A tall choke core has to be tied to its base beside one of the four leads, and this joint does it at a front corner. From the middle of the base's top face, z up, the lead is a 2.1 mm wire rising straight at x = 9, y = 7 mm through a 2.3 mm hole. The core's coated face stands at x = 3.95 mm, and its lower corner curves up from y = 4.75 mm at 7.7 mm radius. A divider 2.4 mm thick stands on the centre line from x = 3.95 to 6.95 mm. All four must become one block. A 10 g shock pulls the joint with up to 5.5 N, at up to 125 °C. The solder pins below the base must stay clean, and nothing may pass x = 11 mm. The pieces are already assembled when the joint is made, 200,000 times a year.

With the pieces already in place and loose fits between them, a gap-filling adhesive suits better than any fitted part. I dispense a filled epoxy that doesn't sag, so it stays on the base and off the pins, and cure it where it lies.

It goes on in three heaps. The main mound covers about 8 x 9 mm of the base round the lead and laps against the core. A second fold lies on it and reaches in to the divider's face. A peak climbs the lead to 7.3 mm and surrounds it fully for about 5 mm.

The bond to the core's face is over 20 mm², so 5.5 N makes about 0.3 MPa on average. The bead stays just inside x = 11 mm.

The model, in CadQuery:

```python
"""Front far epoxy."""

import math
import cadquery as cq

WIRE = 2.1
PIN_X, PIN_Y, PIN_LENGTH, PIN_TIP = 9, 7, 3, 0.3
BASE_T = 1.6
DECK = PIN_LENGTH + BASE_T
CORE_W, CORE_H, CORE_D = 24.5, 36, 7.5
CORE_R, CORE_EDGE, COAT = 7.5, 1.5, 0.2
WINDOW_W, WINDOW_H, WINDOW_R = 10.5, 26, 2.5  # coated and fired 1% small, it is 0.7 higher than the winding
CORE_Z, CORE_FACE = DECK + COAT + CORE_H / 2, CORE_D / 2 + COAT
LEG_Y = (CORE_W + WINDOW_W) / 4
TURNS, PITCH, TURN_R, TURN_FLAT = 10, 2.2, 5.25, 1.9
TILT = math.degrees(math.asin(PITCH / 4 / TURN_R))
TOP_RUN, TOP_KNEE, TOP_RADII = 8, 26.5, [6, 12]  # top lead: way out of the window, height of its knee, bends
FOOT_RUN, FOOT_KNEE, FOOT_RADII = 2.5, 10, [5, 5]  # bottom lead
DIVIDER_T, DIVIDER_PROUD, DIVIDER_R = 2.4, 3, 0.5
DIVIDER_TOP = 17.3  # above the middle of the core
TONGUE_PLAY, TONGUE_R = 0.6, 1.2  # play in the coated window, which strays 1% in firing
TONGUE_H = WINDOW_H - 2 * COAT - TONGUE_PLAY
HEAD_X = CORE_FACE + DIVIDER_PROUD / 2
SLOT_ENTRY = 1
FRONT_MOUND = [(0, 6.7, 6.4, 4.1, 4.5), (1.5, 6.5, 6.4, 4.3, 4.9), (3.3, 6, 6, 4, 5), (5, 5.2, 5.6, 3.2, 4.4), (6.2, 4.8, 4.8, 1.8, 2.8), (6.5, 4.8, 4, 0.6, 1)]
FRONT_FOLD = [(2, 8, 5.8, 2, 2.8), (2.8, 7.7, 5.8, 2.9, 3.9), (4, 7.1, 5.5, 3.5, 4.7), (5.3, 6.3, 4.6, 3.2, 4.4), (6.6, 5.7, 3.2, 2.1, 2.9), (7.2, 5.5, 2.4, 1, 1.4)]  # lies on the mound
FRONT_PEAK = [(3.5, 8.2, 6.8, 2.2, 2.6), (5.2, 8.3, 7, 1.8, 2.1), (6.4, 8.2, 7.2, 1.2, 1.4), (7.3, 8.1, 7.6, 0.3, 0.3)]  # climbs the lead
CORE_AT = (0, 0, CORE_Z - DECK)
FAR_AT = (0, LEG_Y, CORE_Z - DECK)


def make_core(coat=0):
    """One closed ferrite loop, pressed along X; the round edges spare coat and enamel."""
    depth = CORE_D / 2 + coat
    window = (
        cq.Workplane("YZ")
        .rect(WINDOW_W - 2 * coat, WINDOW_H - 2 * coat)
        .extrude(depth, both=True)
        .edges("|X")
        .fillet(WINDOW_R - coat)
    )
    return (
        cq.Workplane("YZ")
        .rect(CORE_W + 2 * coat, CORE_H + 2 * coat)
        .extrude(depth, both=True)
        .edges("|X")
        .fillet(CORE_R + coat)
        .cut(window)
        .faces("<X or >X")
        .edges()
        .fillet(CORE_EDGE + coat)
    )


def make_divider():
    """A T: the tongue parts the windings in the window, the head's shoulders stop on the core, and the base locks its foot."""
    head_h = DIVIDER_TOP + CORE_Z - DECK + SLOT_ENTRY
    head = (
        cq.Workplane("XZ")
        .center(HEAD_X, DIVIDER_TOP - head_h / 2)
        .rect(DIVIDER_PROUD, head_h)
        .extrude(DIVIDER_T / 2, both=True)
    )
    return (
        cq.Workplane("XZ")
        .rect(2 * (CORE_FACE + DIVIDER_PROUD), TONGUE_H)
        .extrude(DIVIDER_T / 2, both=True)
        .union(head)
        .edges("|Y")
        .filter(lambda e: abs(e.Center().z) < WINDOW_H / 2)
        .fillet(TONGUE_R)
        .edges("|Y")
        .filter(lambda e: e.Center().x > HEAD_X or e.Center().z < -CORE_H / 2)
        .fillet(DIVIDER_R)
    )


def bent_wire(points, radii):
    """Straight runs between the points, with a round bend at each inner one."""
    edges, start = [], points[0]
    for before, corner, after, radius in zip(points, points[1:], points[2:], radii):
        into, out = (corner - before).normalized(), (after - corner).normalized()
        setback = radius * math.tan(into.getAngle(out) / 2)
        bend_start, bend_end = corner - into * setback, corner + out * setback
        edges.append(cq.Edge.makeLine(start, bend_start))
        edges.append(cq.Edge.makeTangentArc(bend_start, into, bend_end))
        start = bend_end
    return edges + [cq.Edge.makeLine(start, points[-1])]


def wire_path():
    """From the rear pin into the window, right-handed up the leg, out of the window and down to the front pin."""
    def half_round(k, start=0, sweep=180):
        turn = cq.Location((0, 0, (k - TURNS) * PITCH / 2), (0, 0, 1), 180 * (k + 1))
        tilt = cq.Location((0, 0, 0), (0, 1, 0), TILT)
        arc = cq.Edge.makeCircle(TURN_R, cq.Vector(0, TURN_FLAT / 2, 0), cq.Vector(0, 0, 1), start, start + sweep)
        return arc.moved(turn * tilt)

    def lead(way, end, heading, run, knee, radii):
        pin = cq.Vector(way * PIN_X, PIN_Y - LEG_Y, -CORE_Z)
        points = [end, end + heading * (way * run), pin + cq.Vector(0, 0, knee), pin]
        return bent_wire(points[::way], radii[::way])

    arcs = [half_round(0, 90, 90), *map(half_round, range(1, 2 * TURNS)), half_round(2 * TURNS, 0, 90)]
    coil = [edge for a, b in zip(arcs, arcs[1:]) for edge in (a, cq.Edge.makeLine(a.endPoint(), b.startPoint()))] + arcs[-1:]
    foot = lead(-1, coil[0].startPoint(), coil[0].tangentAt(0), FOOT_RUN, FOOT_KNEE, FOOT_RADII)
    top = lead(1, coil[-1].endPoint(), coil[-1].tangentAt(1), TOP_RUN, TOP_KNEE, TOP_RADII)
    return cq.Wire.assembleEdges([*foot, *coil, *top])


def make_far_winding():
    """One enamelled wire in one layer, whose pointed and tinned ends are the pins."""
    return (
        cq.Workplane("XY", origin=(-PIN_X, PIN_Y - LEG_Y, -CORE_Z))
        .circle(WIRE / 2)
        .sweep(wire_path(), transition="transformed")
        .faces("<Z")
        .edges()
        .chamfer(PIN_TIP)
    )


def epoxy(*heaps):
    """Heaps of non-sag epoxy round one lead, less all that is bedded in them."""
    mound = cq.Workplane("XY")
    for heap in heaps:
        rings = [
            cq.Wire.makeEllipse(half_x, half_y, cq.Vector(x, y, z), cq.Vector(0, 0, 1), cq.Vector(1, 0, 0))
            for z, x, y, half_x, half_y in heap
        ]
        mound = mound.union(cq.Workplane(obj=cq.Solid.makeLoft(rings)))
    return (
        mound
        .cut(make_core(COAT).translate(CORE_AT))
        .cut(make_divider().translate(CORE_AT))
        .cut(make_far_winding().translate(FAR_AT))
    )


result = epoxy(FRONT_MOUND, FRONT_FOLD, FRONT_PEAK)
```
